For a prosthetic hand, 500 a year, we need the rigid palm half that closes the works and backs a silicone skin 1.2 mm thick with seven studs on 2.4 mm necks; its six other studs go into the back half. It meets the back half at the palm's widest line; 8.8 mm below that line is a metal plate with M2 threads 62.6 mm from the wrist, 18.7 mm to the thumb side and 19.0 mm to the other. Four finger frames, 14 mm wide at about 20 mm spacing, pass into the palm from the front, under a chassis whose underside is 6 mm above the widest line, and dust must not follow them, while the thumb's gear guard, about 23 × 37 mm, enters the palm side from 8 mm above the wrist, centred 19 mm to the thumb side. The thumb's carrier is already in place when this half goes on, and stands out of the thumb side 19 to 31 mm above the wrist; a stalled grip presses objects into the palm with about 60 N.

The shape is a deep, curved bowl with many openings, which suits an injection moulding in PC-ABS, parted at the widest line.

Under the skin the wall is 1.3 mm. Ahead of the skin's edge the shell rises to the hand's surface and is 2.6 mm thick, so the skin ends against a step. Seven holes take the skin's studs; they run along the mould's pull, so they need no slides.

Against dust, a comb stands across the shell 57.8 mm from the wrist, 1 mm thick at its tips and about 1.5 mm at its root. That is more than the 1.3 mm wall, so it may leave a sink mark outside, where the skin covers it. Its teeth rise between the finger frames with 0.25 mm of clearance, and its roots are rounded by 0.6 mm. Gaps of 0.25 mm stop grit and fluff but let fine dust through, so whenever the shell goes on, the comb's edges first get a bead of stiff PFPE grease, which fills the gaps round the frames and under the chassis and harms neither PC-ABS nor silicone. A lip at the front edge rises to the metal plate.

Two sunk bosses seat the screws on 1.3 mm of plastic against the plate, each tied to the comb by a rib. The thumb side has a notch for the gear guard and a cut that lets the shell pass the thumb's carrier on assembly.

CAD program (CadQuery, mm):

```python
"""Palm shell. x runs toward the little finger, y from the wrist to the fingers, z out of the back; the palm's widest line is at z = 1."""

import math
import cadquery as cq

PLAY = 0.05  # round the gear guard, and between the lip and the metal plate
DRAFT = 1.0
CLEAR = {1.6: 1.8, 2: 2.2, 2.5: 2.9, 3: 3.4}
SEAT_HALF = 7.0
SEAT_UNDER = 7.2
FINGERS = {  # knuckle, splay
    "index": ((-29.8, 90, 7.8), 4),
    "middle": ((-10, 93, 9.5), 1.5),
    "ring": ((10.5, 89, 7.8), -0.5),
    "little": ((29.8, 87, 5.5), -3.5),
}
FINGER_DRIVE = (-31.0, -4.5)
FRAME_BOTTOM = FINGER_DRIVE[1] - SEAT_UNDER
THUMB_AXIS = (-19.0, -25.0)
GUARD_R = 11.2
GUARD_SKIRT = 14.0
GUARD_ENDS = ((17.0, 8.5), (38.5, 5.5))
GUARD_CROWN = 5
GUARD_BRIDGE = (12.7, 17.5, 32.5)
GUSSET = (-2.0, 20.5, 30.7, 10.2)
PALM_ROWS = [(-2, -24.7, 24.7, -24.7, 24.7, 2, 2), (2, -25, 24.8, -24.7, 24.6, 2, 2), (8, -31, 29.5, -24.6, 24.2, 2.3, 2.3), (14, -36.3, 35, -24.5, 24, 2.6, 2.7),
             (23, -39, 38.3, -24.3, 24, 2.9, 3.2), (40, -40.5, 40.5, -23.5, 24, 3.2, 3.3), (62, -41.5, 41.5, -17, 23.7, 3.7, 4), (80, -41.4, 41.5, -14.3, 22.6, 4.4, 4.5),
             (92, -41, 41, -14, 21.4, 5, 4.5), (104, -40, 40, -14, 20, 5, 4.5)]
PALM_MID, SKIN, SHELL_OUT, SHELL_IN = 1.0, 1.2, 1.3, 2.6  # parting height; depths of the layers under the outside
PALM_EDGE = [(-46, 74), (-31, 72), (-15, 74), (0, 74.5), (15, 72.5), (31, 69), (46, 69)]
SKIN_EDGE = [(-46, 68.5), (-25, 69), (0, 68), (22, 65.5), (46, 60.5)]
PALM_STUDS = [(-29, 62), (-8, 63), (8, 63), (29, 53), (-4, 50), (20, 46), (20, 24)]
SKIN_STUD = (2.4, 3.8, 1.4)  # neck, head across and high
SHELL_SCREWS = [(-18.7, 62.6), (19.0, 62.6)]
BULKHEAD_Y = 57.8
BULKHEAD_T = 1.0
BULKHEAD_GAP = 0.25  # filled by a bead of stiff PFPE grease, laid on the comb's edges whenever the shell goes on
BULKHEAD_ROOT = 0.6
SHELL_LIP = (0.5, 1.2)  # its faces, ahead of the palm's edge; it rises to the metal plate
CHASSIS_WEB = 7.0
PLATE_UNDER = -7.8


def turned(point, degrees, about=(0, 0)):
    c, s = math.cos(math.radians(degrees)), math.sin(math.radians(degrees))
    return (about[0] + c * point[0] - s * point[1], about[1] + s * point[0] + c * point[1])


def bearing_of(a, b):
    return math.degrees(math.atan2(b[1] - a[1], b[0] - a[0]))


def belt(*circles):
    """The outline of a belt laid anticlockwise round circles (x, y, r); a negative r is a hollow, 0 a corner."""
    ways = [bearing_of(a, b) - math.degrees(math.acos((a[2] - b[2]) / math.dist(a[:2], b[:2]))) for a, b in zip(circles, circles[1:] + circles[:1])]
    on = lambda c, way: cq.Vector(*turned((c[2], 0), way, c), 0)
    edges = []
    for k, c in enumerate(circles):
        sweep = (ways[k] - ways[k - 1]) % 360 - 360 * (c[2] < 0)
        if c[2]:
            edges.append(cq.Edge.makeThreePointArc(on(c, ways[k - 1]), on(c, ways[k - 1] + sweep / 2), on(c, ways[k])))
        edges.append(cq.Edge.makeLine(on(c, ways[k]), on(circles[(k + 1) % len(circles)], ways[k])))
    return cq.Wire.assembleEdges(edges)


def rounded_box(x0, x1, y0, y1, r):
    return belt((x1 - r, y0 + r, r), (x1 - r, y1 - r, r), (x0 + r, y1 - r, r), (x0 + r, y0 + r, r))


def rod(a, b, d, end_d=None):
    a, b = cq.Vector(a), cq.Vector(b)
    way = b - a
    if end_d is None:
        return cq.Solid.makeCylinder(d / 2, way.Length, a, way)
    return cq.Solid.makeCone(d / 2, end_d / 2, way.Length, a, way)


def between(rows, at):
    """The row at that place, on curves through the rows that never overshoot them."""
    rates = [[(v - u) / (b[0] - a[0]) for u, v in zip(a, b)] for a, b in zip(rows, rows[1:])]
    slopes = [rates[0], *([2 * p * q / (p + q) if p * q > 0 else 0 for p, q in zip(a, b)] for a, b in zip(rates, rates[1:])), rates[-1]]
    k = min(max(sum(r[0] <= at for r in rows) - 1, 0), len(rows) - 2)
    h = rows[k + 1][0] - rows[k][0]
    t = (at - rows[k][0]) / h
    return [(1 + 2 * t) * (1 - t) ** 2 * a + t * (1 - t) ** 2 * h * p + t * t * (3 - 2 * t) * b + t * t * (t - 1) * h * q for a, b, p, q in zip(rows[k], rows[k + 1], slopes[k], slopes[k + 1])]


def steps(a, b, count):
    return [a + (b - a) * k / count for k in range(count + 1)]


def oval_point(half, high, full, degrees):
    """A point of an oval whose fullness is 2 for an ellipse and more toward a square."""
    c, s = math.cos(math.radians(degrees)), math.sin(math.radians(degrees))
    r = (abs(c) ** full + abs(s) ** full) ** (-1 / full)
    return half * r * c, high * r * s


def palm_row(y, depth):
    """The palm's section at y, that far under the outside."""
    row, before, after = (between(PALM_ROWS, y + d) for d in (0, -1, 1))
    return [row[k] + depth * math.hypot(1, (after[k] - before[k]) / 2) * (1 if k % 2 else -1) for k in range(1, 5)] + row[5:]


def palm_point(y, degrees, depth=0.0):
    """0 degrees is the little finger's edge, 90 the back, -90 the palm."""
    x0, x1, z0, z1, back, palm = palm_row(y, depth)
    upper = math.sin(math.radians(degrees)) >= 0
    x, z = oval_point((x1 - x0) / 2, z1 - PALM_MID if upper else PALM_MID - z0, back if upper else palm, degrees)
    lean = 1 - math.tan(math.radians(2 * DRAFT)) * abs(z) / ((x1 - x0) / 2)
    return cq.Vector((x0 + x1) / 2 + x * lean, y, PALM_MID + z)


def palm_body(depth, past=0.0):
    """The palm half that far under its outside, reaching past the parting by so much."""
    sections = []
    for y in steps(-1 - depth / 3, 102 + depth / 3, 34):
        points = [palm_point(y, -a, depth) for a in (0, 6, 14, *range(24, 157, 11), 166, 174, 180)]
        if past:
            points = [points[0] + cq.Vector(0.05, 0, past), *points[1:-1], points[-1] + cq.Vector(-0.05, 0, past)]
        spline = cq.Edge.makeSpline(points, parameters=[-past * 2, 6, 14, *range(24, 157, 11), 166, 174, 180 + past * 2])
        sections.append(cq.Wire.assembleEdges([spline, cq.Edge.makeLine(points[-1], points[0])]))
    return cq.Solid.makeLoft(sections)


def plan(edge, z, back=0.0, start=0.1, draft=DRAFT):
    """The palm's outline from above at height z: from the wrist to that front edge, drawn back by so much."""
    lean = abs(z - PALM_MID) * math.tan(math.radians(draft))
    points = [cq.Vector(x, y - back - lean, z) for x, y in edge]
    rear = [points[-1], cq.Vector(edge[-1][0], start + lean, z), cq.Vector(edge[0][0], start + lean, z), points[0]]
    front = cq.Edge.makeSpline(points, parameters=[x for x, _ in edge])
    return cq.Wire.assembleEdges([front, *(cq.Edge.makeLine(a, b) for a, b in zip(rear, rear[1:]))])


def behind(edge, back=0.0, start=0.1, draft=DRAFT):
    """All that lies behind a front edge, with draft for the palm half."""
    near = plan(edge, PALM_MID, back, start).moved(cq.Location((0, 0, 3)))
    return cq.Solid.makeLoft([near, plan(edge, PALM_MID - 30, back, start, draft)], True)


def on_palm(x, y, depth=0.0):
    """The point of the palm that lies under x and y."""
    rows = [(p.x, p.z) for p in (palm_point(y, -a, depth) for a in range(180, -1, -3))]
    return cq.Vector(x, y, between(rows, x)[1])


def palm_normal(x, y):
    """Into the hand."""
    return (on_palm(x + 1, y) - on_palm(x - 1, y)).cross(on_palm(x, y + 1) - on_palm(x, y - 1)).normalized()


def stud_holes():
    """Along the mould's pull, and wide enough for a neck that stands square to the wall."""
    holes = []
    for x, y in PALM_STUDS:
        inward = palm_normal(x, y)
        middle = on_palm(x, y, SKIN) + inward * ((SHELL_IN + SHELL_OUT) / 2 - SKIN)
        slope = inward.getAngle(cq.Vector(0, 0, 1))
        d = SKIN_STUD[0] + 0.05 + (SHELL_IN - SHELL_OUT) * math.sin(slope)
        holes.append(rod(middle - cq.Vector(0, 0, 3), middle + cq.Vector(0, 0, 3), d, d + 0.1))
    return holes


def tapered(outline, z0, z1, draft=DRAFT):
    """From outline(0) at z0 to z1, growing by its draft."""
    return cq.Solid.makeLoft([outline(abs(z - z0) * math.tan(math.radians(draft))).moved(cq.Location((0, 0, z))) for z in (z0, z1)], True)


def blended(room, *walls):
    """A shell's room less these walls, with a radius at their roots."""
    inside = max(room.Faces(), key=lambda f: f.Area())
    left = cq.Workplane(obj=room)
    for wall in walls:
        left = left.cut(wall)

    def at_root(edge):
        middle = cq.Vertex.makeVertex(*edge.positionAt(0.5).toTuple())
        return edge.Length() > 2 and inside.distance(middle) < 0.01 and any(wall.val().distance(middle) < 0.01 for wall in walls)

    return left.edges().filter(at_root).fillet(BULKHEAD_ROOT)


def frame_ways(level):
    """Room for the finger frames, from that level of each to the parting and beyond."""
    half = SEAT_HALF + BULKHEAD_GAP
    way = tapered(lambda more: rounded_box(-half - more, half + more, -50, 0, 0.3), level, level + 20, DRAFT / 2)
    return [way.moved(cq.Location(knuckle, (0, 0, 1), splay)) for knuckle, splay in FINGERS.values()]


SWING_AXIS = cq.Location((THUMB_AXIS[0], 0, THUMB_AXIS[1]))


def guard_outline(grown):
    """The guard's section through the swing's axis; its ends are crowned, for draft."""
    (low, low_r), (high, high_r) = GUARD_ENDS
    tip = lambda r: (r + grown) / math.cos(math.radians(GUARD_CROWN)) + (GUARD_R - r) * math.tan(math.radians(GUARD_CROWN))
    side = [(GUARD_R - low_r, low, low_r + grown), (GUARD_R - high_r, high, high_r + grown)]
    return belt((0, low - tip(low_r), 0), *side, (0, high + tip(high_r), 0), *((-x, y, r) for x, y, r in side[::-1]))


def guard_skirt(grown, z0, z1):
    """Between these heights from the axis; it widens into the palm."""
    return tapered(lambda more: guard_outline(grown + z0 * math.tan(math.radians(DRAFT)) + more), z0, z1).moved(SWING_AXIS)


def guard_bridge(grown, z0, z1):
    x, y0, y1 = GUARD_BRIDGE
    return tapered(lambda more: rounded_box(GUARD_R - 2 - more, x + grown + more, y0 - grown - more, y1 + grown + more, 1), z0, z1).moved(SWING_AXIS)


def thumb_notch():
    """The way into the palm for the gear guard."""
    return [guard_skirt(PLAY, -3, GUARD_SKIRT + 5), guard_bridge(PLAY, -1, 6)]


def bulkhead():
    """Its teeth rise between the finger frames to the chassis."""
    comb = cq.Workplane(obj=tapered(
        lambda more: rounded_box(-50, 50, BULKHEAD_Y - BULKHEAD_T / 2 - more, BULKHEAD_Y + BULKHEAD_T / 2 + more, 0.2),
        CHASSIS_WEB - BULKHEAD_GAP, -25, 0.6 * DRAFT))
    for way in frame_ways(FRAME_BOTTOM - BULKHEAD_GAP):
        comb = comb.cut(way)
    return comb


def shell_lip():
    rear, front = SHELL_LIP
    above = cq.Workplane(origin=(0, 0, PLATE_UNDER - PLAY)).box(200, 300, 50, centered=(True, True, False))
    return cq.Workplane(obj=behind(PALM_EDGE, -front, draft=-DRAFT)).cut(behind(PALM_EDGE, -rear, -5)).cut(above)


def palm_shell_outside(body, comb):
    front = [(x, 88 - x / 16) for x, _ in PALM_EDGE]
    low = [(x, y - (f - y) * 0.8) for (x, y), (_, f) in zip(PALM_EDGE, front)]
    reach = cq.Solid.makeLoft([plan(front, PALM_MID).moved(cq.Location((0, 0, 0.5))), plan(low, -26)], True)
    middle = cq.Workplane(origin=(0, 50, -9)).box(56, 100, 29, centered=(True, True, False))
    # lets the shell pass the carrier
    carrier = tapered(
        lambda more: rounded_box(-60 - more, -25 + more, GUSSET[1] - 2.5 - more, GUSSET[2] + 1.3 + more, 1 + more),
        PALM_MID + 1, PALM_MID - 25)
    shell = (
        cq.Workplane(obj=palm_body(0))
        .cut(behind(SKIN_EDGE, 0, -5))
        .union(body)
        .intersect(reach)
        .union(comb.intersect(middle))
        .cut(carrier)
    )
    for x, y in SHELL_SCREWS:  # sunk screw seats
        shell = shell.cut(rod((x, y, PLATE_UNDER - 1.3), (x, y, -20), 4.4, 4.8))
        shell = shell.cut(rod((x, y, PLATE_UNDER + 1), (x, y, PLATE_UNDER - 2), CLEAR[2]))
    return shell


def palm_shell_room(body, comb):
    room = blended(palm_body(SHELL_IN, 1), comb, shell_lip())
    for x, y in SHELL_SCREWS:
        tie = tapered(lambda more: rounded_box(x - 1.5 - more, x + 1.5 + more, BULKHEAD_Y, y - 2.8, 0.2), PLATE_UNDER - 0.5, -20)
        room = room.cut(rod((x, y, PLATE_UNDER), (x, y, -20), 6.8, 7.2)).cut(tie)
    for opening in [*stud_holes(), *(notch.intersect(body) for notch in thumb_notch())]:
        room = room.union(opening)
    return room


body = palm_body(SHELL_OUT)
comb = bulkhead()

result = palm_shell_outside(body, comb).cut(palm_shell_room(body, comb))
```
